Top cover of a floor robot. Datum: centre line, on the light band's upper edge; x forward.
- Band: rounded square, half width 202 mm, corner centres 86.5 mm from the middle.
- Four pillars, M4, at x -70 and 40, ±155 mm; tops 7.5 mm up.
- A waste tank lifts out through it: x -152 to 57, ±140 mm over its handle's screws. Spills must drip into a funnel, x -165 to 67, ±146 mm, rim 6 mm up.
- Lid, 3 mm thick, flush: ±172 mm wide, x -172 to 60. Closed, it needs 3.5 mm under it for magnets.
- Lid hinges at ±100 mm, 16 mm wide. They go in with the lid, forward from the opening until their pivots stand at x 82, and the pivots reach 10.2 mm up on the way; screws at x 93 and 104. With the lid open by 95°, their arms, 8 mm wide, reach round the opening's front edge and cross x 57 to 67 under it, up to 5 mm above the datum.
- Screen: 98 x 150 mm opening at x 118, in a 1 mm panel that lies flush.
- Stop button: 16 mm thread at x 138, 113 mm left.
- Visor: two M4 screws, x 53, ±163 mm, onto faces 9 mm below the datum.
- Room: 25 mm up. 1,500 a year.

Lid, screen and stop all meet in this cover, and water gets onto it whenever the tank is lifted out. So it is one ABS moulding with a 3 mm wall, 17 mm high.

The lid lies in a tray 6.5 mm deep: 3 mm for the lid and 3.5 mm for its magnets and their steel washers. The tray's opening clears the tank all round. A lip runs round that opening and hangs 4 mm below the funnel's rim, inside it, so drips land in the funnel.

Two gates let the hinges through as the lid is fitted and their arms as it opens, and slots behind them give a driver access to their screws. Those slots, and the drilled-out sprue, disappear under the screen's panel, which lies in a 1 mm recess.

Four holes in the tray's floor take the pillars' screws. Two bosses reach down to the visor's faces. All of it draws straight up and down.

CAD program (build123d, mm):

```python
"""Top cover. Heights count from the ground under the robot: the brief's datum is at z = 607."""

import math
from build123d import *

CORNER = 86.5
WALL = 3
HEAD_LOW = 457
BAND_TOP = 607
TOP = 624
HEAD_HALF = 197
HEAD_LEAN = 2
HINGE_REACH = 22
BASE_SCREWS = (11, 22)
LID_FRONT = 60
LID_HALF = 172
LID_HINGES = (-100, 100)
TRAY_FLOOR = 617.5
PANEL_T = 1
EAR_X, EAR_Y, EAR_TOP = 53, 163, 598  # two screws under the lid hold the visor
SCREEN_X, SCREEN_SIZE, STOP_AT = 118, (98, 150), (138, 113)
WELL_TOP = 613
HEAD_PILLARS = [(x, y) for x in (-70, 40) for y in (-155, 155)]
TOP_GATE = (75, -85)
Y = Vector(0, 1, 0)
Z = Vector(0, 0, 1)
CUT = Mode.SUBTRACT


def tan(degrees):
    return math.tan(math.radians(degrees))


def winding(corners):
    return math.copysign(1, sum(a[0] * b[1] - b[0] * a[1] for a, b in zip(corners, [*corners[1:], corners[0]])))


def outline(corners):
    """A sketch from corners (u, v) or (u, v, radius)."""
    corners = list(corners)[:: int(winding(corners))]
    points, runs = [Vector(c[0], c[1]) for c in corners], []
    for k, corner in enumerate(corners):
        here, radius = points[k], corner[2] if len(corner) > 2 else 0
        back, on = (points[k - 1] - here).normalized(), (points[(k + 1) % len(points)] - here).normalized()
        half = math.acos(max(-1, min(1, back.dot(on)))) / 2
        leg = radius / math.tan(half)
        runs.append([here + back * leg, here + (back + on).normalized() * (radius / math.sin(half) - radius), here + on * leg] if radius else [here])
    edges = []
    for run, following in zip(runs, [*runs[1:], runs[0]]):
        if len(run) == 3:
            edges.append(Edge.make_three_point_arc(*run))
        if (run[-1] - following[0]).length > 1e-6:
            edges.append(Edge.make_line(run[-1], following[0]))
    return Face(Wire(edges))


def inset(corners, by):
    """The same corners moved inward, radii following."""
    way, out = winding(corners), []
    for k, c in enumerate(corners):
        a, b = Vector(*c[:2]) - Vector(*corners[k - 1][:2]), Vector(*corners[(k + 1) % len(corners)][:2]) - Vector(*c[:2])
        m, n = (Z.cross(e).normalized() * way for e in (a, b))
        p = Vector(*c[:2]) + (m + n) * (by / (1 + m.dot(n)))
        out.append((p.X, p.Y, max(c[2] - by * way * math.copysign(1, a.cross(b).Z), 0.5)) if len(c) > 2 and c[2] else (p.X, p.Y))
    return out


def rect(u0, u1, v0, v1, radius=0):
    return [(u0, v0, radius), (u1, v0, radius), (u1, v1, radius), (u0, v1, radius)]


def centred(u, v, width, height, radius=0):
    return rect(u - width / 2, u + width / 2, v - height / 2, v + height / 2, radius)


def both_sides(half):
    """Corners mirrored about v = 0."""
    return [*half, *((c[0], -c[1], *c[2:]) for c in half[::-1])]


def circle(u, v, d):
    return Face(Wire.make_circle(d / 2, Plane((u, v, 0))))


def prism(axis, sketch, start, end, draft=0):
    """The sketch (x, y along z; x, z along y; y, z along x) from start to end, narrowing by the draft."""
    face = sketch if isinstance(sketch, Face) else outline(sketch)
    plane, way = {"z": (Plane.XY, 1), "y": (Plane.XZ, -1), "x": (Plane.YZ, 1)}[axis]
    length = way * (end - start)
    solid = Solid.extrude_taper(face, Z * abs(length), draft) if draft else Solid.extrude(face, Z * abs(length))
    return (solid if length > 0 else solid.mirror(Plane.XY)).moved(plane.offset(way * start).location)


def pad(axis, sketch, start, end, draft=0, mode=Mode.ADD):
    add(prism(axis, sketch, start, end, draft), mode=mode)


def pocket(axis, sketch, start, end, draft=0):
    pad(axis, sketch, start, end, draft, CUT)


def bosses(axis, spots, d, start, end, draft=0):
    add([prism(axis, circle(*spot, d), start, end, draft) for spot in spots])


def holes(axis, spots, d, start, end, draft=0):
    add([prism(axis, circle(*spot, d), start, end, draft) for spot in spots], mode=CUT)


def tier(profile):
    """A rounded square with the side profile (half width, z[, radius]), bottom to top."""
    low, high = profile[0][1], profile[-1][1]
    face = Plane.XZ * outline([(0, low), *((p[0] - CORNER, *p[1:]) for p in profile), (0, high)])
    quarter = [Solid.revolve(face, 90, Axis.Z), Solid.extrude(face, -Y * 2 * CORNER)]
    parts = [s.moved(Rot(0, 0, 90 * k) * Pos(CORNER, CORNER, 0)) for k in range(4) for s in quarter]
    return prism("z", centred(0, 0, 2 * CORNER, 2 * CORNER), low, high).fuse(*parts).clean().solid()


def head_half(z):
    return HEAD_HALF + (z - HEAD_LOW) * tan(HEAD_LEAN)


def lid_plan(grow):
    r = LID_HALF - CORNER + grow
    return both_sides([(-LID_HALF - grow, LID_HALF + grow, r), (LID_FRONT + grow, LID_HALF + grow, 1 + grow / 2)])


TOP_OPENING, DRIP_LOW = both_sides([(-163, 143, 35), (LID_FRONT + 1, 143, 2)]), WELL_TOP - 4
PANEL_PLAN = both_sides([(LID_FRONT + 1.2, LID_HALF), (LID_HALF, LID_HALF, LID_HALF - CORNER)])
VISOR_SCREWS = [(EAR_X, -EAR_Y), (EAR_X, EAR_Y)]


def top_body(w):
    half = head_half(BAND_TOP) - w
    with BuildPart() as part:
        add(tier([(half, BAND_TOP), (half - 1, TOP - w, 14 - w)]))
        pocket("z", lid_plan(1 + w), TOP - w, TRAY_FLOOR - w, 1)
    return part.part


def hinge_gates():
    return [prism("z", centred(LID_FRONT + 2, y, 10.2, 18.2), DRIP_LOW, TRAY_FLOOR + 0.5, 1) for y in LID_HINGES]


with BuildPart() as part:
    add(top_body(0))
    add(top_body(WALL), mode=CUT)
    pad("z", inset(TOP_OPENING, -1.2), TRAY_FLOOR - WALL, DRIP_LOW, 1)  # a drip lip hangs into the funnel
    pocket("z", inset(TOP_OPENING, 0.5), DRIP_LOW, TRAY_FLOOR, 1)
    bosses("z", VISOR_SCREWS, 9.4, TRAY_FLOOR - 1, EAR_TOP, 1)
    holes("z", HEAD_PILLARS, 4.5, TRAY_FLOOR - WALL, TRAY_FLOOR)
    for mouth in (EAR_TOP, TRAY_FLOOR):
        holes("z", VISOR_SCREWS, 4.5 + 2 * abs(mouth - BAND_TOP) * tan(0.6), mouth, BAND_TOP, 0.6)
    pocket("z", inset(PANEL_PLAN, -0.5), TOP - PANEL_T, TOP)
    pocket("z", centred(SCREEN_X, 0, *SCREEN_SIZE, 3), TOP - WALL, TOP)
    holes("z", [STOP_AT], 16.2, TOP - WALL, TOP)  # 16 mm panel button
    holes("z", [TOP_GATE], 8, TOP - WALL, TOP)  # the sprue is drilled out
    add(hinge_gates(), mode=CUT)
    for y in LID_HINGES:  # each hinge passes through a gate, and its screws through a slot
        pocket("z", centred(LID_FRONT + HINGE_REACH + sum(BASE_SCREWS) / 2, y, 22, 10, 4), TOP - WALL, TOP)

result = part.part
```
